In a small servo's gear train this compound gear passes torque from the second gear to the output wheel. Sizes in mm; z from this gear's underside.

- Runs on a fixed, hardened 1.5 pin, resting on the end of another gear, 3.8 across.
- Driven at 3.5:1 by a 10-tooth pinion: module 0.4, 20°, shift +0.35, centres 9, reachable from z 3.5 to 7.5.
- Drives a 31-tooth wheel: module 0.5, no shift, addendum 0.9, centres 10.95, z 0 to 3.8. Ratio 31:12.
- Keep 0.5 above that wheel. The shaft above it has a radius of 3.5.
- The case's bearing housing starts at z 7.65.
- A fixed thrust boss, 3.7 across, comes down on the pin to z 6.6; leave about 0.07 under it.
- Torque 0.17 N m at a 6 V stall, 145 rpm running free on 4.8 V.
- Greased. 200,000 a year.

The output teeth push with 0.17 N m / 3 mm = 57 N, so the gear is moulded in glass-filled nylon, both sets of teeth in one piece.

Its ratios give a 12-tooth pinion below and a 35-tooth wheel above. The pinion is 4.3 mm long: the mating wheel's 3.8 mm plus the 0.5 mm gap. The wheel is 3 mm wide and ends at z 7.3, below the housing. It is shifted inward by 0.35 module to match its pinion, which makes it 14.5 mm across and leaves 0.2 mm to the output shaft.

The thrust boss comes lower than the wheel's top, so the wheel has a dish, 10.4 mm across and 1.1 mm deep, with a short hub at z 6.53. The dish also thins the wheel.

The 1.54 mm bore runs directly on the pin. Three pads in the dish take the gates and stop 0.3 mm below the wheel's top, so a gate's stub cannot rub.

The part in CadQuery (millimetres):

```python
"""Third gear."""

import math
import cadquery as cq

DRAFT = 1
LIP_DRAFT = 3
END_FLOAT, FACE_GAP = 0.2, 0.5  # along a stack of gears, and between wheels that overlap
LEAD_IN, ROOT_R = 0.3, 0.3


class Teeth:
    def __init__(self, count, shift, thinning, addendum=1, dedendum=1.25):
        self.count, self.shift, self.thinning = count, shift, thinning
        self.addendum, self.dedendum = addendum, dedendum


class Stage:
    def __init__(self, module, centres, face, pinion, wheel):
        self.module, self.centres, self.face = module, centres, face
        self.pinion, self.wheel = pinion, wheel


STAGE_1 = Stage(0.3, 8.25, 1, Teeth(9, 0.4, 0.02), Teeth(46, -0.4, 0.14))
STAGE_2 = Stage(0.3, 9, 1.8, Teeth(10, 0.35, 0, dedendum=1.3), Teeth(50, -0.35, 0.14))
STAGE_3 = Stage(0.4, 9, 3, Teeth(10, 0.35, 0.06, dedendum=1.3), Teeth(35, -0.35, 0.04))
STAGE_4 = Stage(0.5, 10.95, 3.8, Teeth(12, 0.4, 0.08), Teeth(31, 0, 0, 0.9))
PRESSURE_ANGLE = 20


def tan(degrees):
    return math.tan(math.radians(degrees))


GEAR_1_Z = 22.2  # the wheels' undersides
GEAR_2_Z = GEAR_1_Z + STAGE_1.face + FACE_GAP
GEAR_3_Z = OUTPUT_WHEEL_Z = GEAR_2_Z + STAGE_2.face + FACE_GAP
WHEEL_3_Z = OUTPUT_WHEEL_Z + STAGE_4.face + FACE_GAP
CENTRE_PAD_Z = 32.6
GEAR_BORE = 1.54
DISH_D, DISH_DEPTH, DISH_HUB = 10.4, 1.1, 3.8  # gear 3's wheel is cored out
GATES = 3
GATE_PAD = 2
GATE_SINK = 0.3
GEAR_3_GATE_R = 3.2
GEAR_3_H = CENTRE_PAD_Z - END_FLOAT / 3 - GEAR_3_Z


def post(d, z0, z1, draft=DRAFT, tip_r=0.0):
    """A round boss or core pin, d across at z0, that narrows toward z1; its tip may be rounded."""
    tip = (d / 2 - abs(z1 - z0) * tan(draft), z1)
    pin = (
        cq.Workplane("XZ")
        .polyline([(d / 2, z0), tip, (0, z1), (0, z0)])
        .close()
        .revolve(360, (0, 0, 0), (0, 1, 0))
    )
    if tip_r:
        pin = pin.faces(">Z" if z1 > z0 else "<Z").edges("%CIRCLE").fillet(tip_r)
    return pin


def gear_outline(module, teeth, tooth_at):
    """Involute teeth; each root is one arc, tangent to both flanks. One tooth points tooth_at degrees from +x."""
    alpha, step = math.radians(PRESSURE_ANGLE), math.tau / teeth.count
    pitch_r = module * teeth.count / 2
    base_r = pitch_r * math.cos(alpha)
    tip_r = pitch_r + module * (teeth.addendum + teeth.shift)
    root_r = pitch_r - module * (teeth.dedendum - teeth.shift)

    def involute(angle):
        return math.tan(angle) - angle

    def slope(r):
        return math.acos(min(base_r / r, 1))

    def half_tooth(r):
        return (math.pi / 2 + 2 * teeth.shift * math.tan(alpha) - teeth.thinning) / teeth.count + involute(alpha) - involute(slope(r))

    def polar(r, angle):
        return r * math.cos(angle), r * math.sin(angle)

    # The flank's foot is where the tangent arc just reaches the root circle
    low, high = root_r, root_r + module
    for _ in range(30):
        foot_r = (low + high) / 2
        half_gap = step / 2 - half_tooth(foot_r)
        floor_r = foot_r * (math.cos(slope(foot_r)) - math.sin(half_gap)) / math.cos(slope(foot_r) + half_gap)
        low, high = (foot_r, high) if floor_r < root_r else (low, foot_r)

    radii = [foot_r + (tip_r - foot_r) * k / 5 for k in range(6)]
    outline = cq.Workplane("XY")
    for k in range(teeth.count):
        at = math.radians(tooth_at) + k * step
        rising = [polar(r, at - half_tooth(r)) for r in radii]
        falling = [polar(r, at + half_tooth(r)) for r in reversed(radii)]
        outline = (
            outline.spline(rising, tangents=[polar(1, at - half_tooth(r) + slope(r)) for r in (foot_r, tip_r)])
            .threePointArc(polar(tip_r, at), falling[0])
            .spline(falling, tangents=[polar(-1, at + half_tooth(r) - slope(r)) for r in (tip_r, foot_r)])
            .threePointArc(polar(root_r, at + step / 2), polar(foot_r, at + step - half_tooth(foot_r)))
        )
    return outline.wire()


def pinion_outline(stage, toward):
    """A tooth points toward the mating wheel."""
    return gear_outline(stage.module, stage.pinion, toward)


def wheel_outline(stage, toward):
    """A gap points toward the mating pinion."""
    return gear_outline(stage.module, stage.wheel, toward + 180 / stage.wheel.count)


def pin_bore(z0, z1):
    """A gear's running bore, with a lead-in below."""
    return (
        cq.Workplane("XZ")
        .polyline([(0, z0), ((GEAR_BORE + LEAD_IN) / 2, z0), (GEAR_BORE / 2, z0 + LEAD_IN), (GEAR_BORE / 2, z1), (0, z1)])
        .close()
        .revolve(360, (0, 0, 0), (0, 1, 0))
    )


wheel_z = WHEEL_3_Z - GEAR_3_Z
wheel_top = wheel_z + STAGE_3.face
wheel = wheel_outline(STAGE_3, 180).extrude(STAGE_3.face).translate((0, 0, wheel_z))
gate_pad = post(GATE_PAD, wheel_top - DISH_DEPTH, wheel_top - GATE_SINK, LIP_DRAFT).val()
gate_pads = cq.Workplane("XY").polarArray(GEAR_3_GATE_R, 0, 360, GATES).eachpoint(lambda place: gate_pad.moved(place))

result = (
    pinion_outline(STAGE_4, 0)
    .extrude(wheel_z)
    .union(wheel)
    .cut(post(DISH_D, wheel_top, wheel_top - DISH_DEPTH, tip_r=ROOT_R))
    .union(post(DISH_HUB, wheel_top - DISH_DEPTH, GEAR_3_H, 30))
    .union(gate_pads)
    .cut(pin_bore(0, GEAR_3_H))
)
```
